A kitchen drawer in a van needs its aisle-side wall. Lengths y run from the bench's tailgate end, heights z from the van's floor.

- A ball slide, 44 high, is bolted outside with M5 at y = 122, 402 and 652, z = 48. It needs the drawer's outer faces 561.4 apart, to within a few tenths.
- The drawer's floor is 9 thick, 543.4 long across the drawer, with its underside at z = 26. The back is 15 thick, centred on y = 688, with screws at z = 95 and 310.
- A metal divider takes M5 bolts at y = 333, z = 95 and 310. A stove shield takes M6 bolts at y = 26 and 290, z = 76 and 256.
- A 2 mm front flange lies on the top edge as far as y = 31, its top at z = 348. The opened worktop rests on the edge behind it at the same height, with 110 N.
- The burner beside it needs air.
- Half of 25 kg of contents hangs on this side.
- 300 a year.

The slide's gap must not depend on the board. The floor and back therefore sit in housings that leave exactly 9 mm of wood outside them: 543.4 + 2 x 9 = 561.4 mm, whatever the sheet measures. The housings are 6 mm deep in a sheet of exactly 15 mm, and 0.2 mm wider than the boards. Birch sheet sold as 15 mm measures 14.3 to 15.3 mm, so the router's depth is set from the outer face, 9 mm above its table, and not as 6 mm from the inner face: in a 14.3 mm sheet that would leave 8.3 mm and bring the outer faces to 560 mm. The drawn widths of 9.2 and 15.2 mm suit boards of exactly 9 and 15 mm; for others they follow the measured thickness.

The side is routed from 15 mm birch plywood and varnished. It runs from y = 5 to 712 and from z = 19 up. The top edge is at 346 mm under the front flange and rises to 348 mm behind it, so the worktop lies flat on the wood, which carries it alone; its bent front edge stays just clear of the flange.

Two windows with 20 mm corners are cut between z = 85 and 310, above the slide. The front one lets air to the burner; the rear one takes out about 0.6 kg. Bolt heads are countersunk outside, except at the slide, where plain holes pass the bolts to nuts inside.

CAD program (CadQuery, mm):

```python
"""Right drawer side, drawn lying on its inner face: x is the bench's y, y is the height z, and z runs outward from the inner face."""

import cadquery as cq

PLY = 15
FLOOR_T = 9
THIN = 2
SMALL_R = 4
CORNER_R = 8
WINDOW_R = 20
FIT = 0.2
M5_HOLE = 5.5
M6_HOLE = 6.6
M5_SINK = 11.2
M6_SINK = 13.4
SCREW_SINK = 10
SLIDE_L = 700
SLIDE_Y = 12
SLIDE_Z = 48
INNER_FIX_YS = (110, 390, 640)
DRAWER_Y0, DRAWER_Y1, DRAWER_Z0, DRAWER_Z1 = 5, SLIDE_Y + SLIDE_L, 19, 346
FLOOR_Z = 26
HOUSING = 6
FLOOR_TOP, RIM_Z = FLOOR_Z + FLOOR_T, DRAWER_Z1 + THIN
DIVIDER_FIX_Y = 333
BACK_Y = 688
CROSS_SCREW_ZS = (95, 310)
SIDE_VENT_YS = ((45, 270), (365, 650))
VENT_ZS = (85, 310)
FRONT_Y1 = 31
CHEEK_L = 306
CHEEK_Z = 196
CHEEK_Y = DRAWER_Y0 + CHEEK_L / 2
CHEEK_BOLTS = [(y, z) for y in (-132, 132) for z in (-120, 60)]
TOP = cq.Workplane("XY", origin=(0, 0, PLY))


def rounded(corners, radius=CORNER_R):
    """Makes a polygon sketch with round corners."""
    return cq.Sketch().polygon([*corners, corners[0]]).vertices().fillet(radius)


def between(u0, u1, v0, v1, height):
    """Makes a block on the XY plane, given by its sides."""
    return cq.Workplane("XY", origin=(u0, v0, 0)).box(u1 - u0, v1 - v0, height, centered=False)


outline = rounded([(DRAWER_Y0, DRAWER_Z0), (DRAWER_Y1, DRAWER_Z0), (DRAWER_Y1, RIM_Z), (FRONT_Y1 + CORNER_R, RIM_Z),
                   (FRONT_Y1 + THIN, DRAWER_Z1), (DRAWER_Y0, DRAWER_Z1)], SMALL_R + 1)
side = cq.Workplane("XY").placeSketch(outline).extrude(PLY)
for ys in SIDE_VENT_YS:
    side = side.cut(between(*ys, *VENT_ZS, PLY).edges("|Z").fillet(WINDOW_R))

# housings for floor and back
side = side.cut(between(DRAWER_Y0, DRAWER_Y1, FLOOR_Z, FLOOR_TOP + FIT, HOUSING))
side = side.cut(between(BACK_Y - (PLY + FIT) / 2, BACK_Y + (PLY + FIT) / 2, FLOOR_Z, RIM_Z, HOUSING))

side = (
    side.copyWorkplane(TOP)
    .pushPoints([(BACK_Y, z) for z in CROSS_SCREW_ZS])
    .cskHole(M5_HOLE, SCREW_SINK, 90)
    .copyWorkplane(TOP)
    .pushPoints([(DIVIDER_FIX_Y, z) for z in CROSS_SCREW_ZS])
    .cskHole(M5_HOLE, M5_SINK, 90)
    .copyWorkplane(TOP)
    .pushPoints([(CHEEK_Y + y, CHEEK_Z + z) for y, z in CHEEK_BOLTS])
    .cskHole(M6_HOLE, M6_SINK, 90)
    .copyWorkplane(TOP)
    .pushPoints([(SLIDE_Y + y, SLIDE_Z) for y in INNER_FIX_YS])
    .hole(M5_HOLE)
)

result = side
```
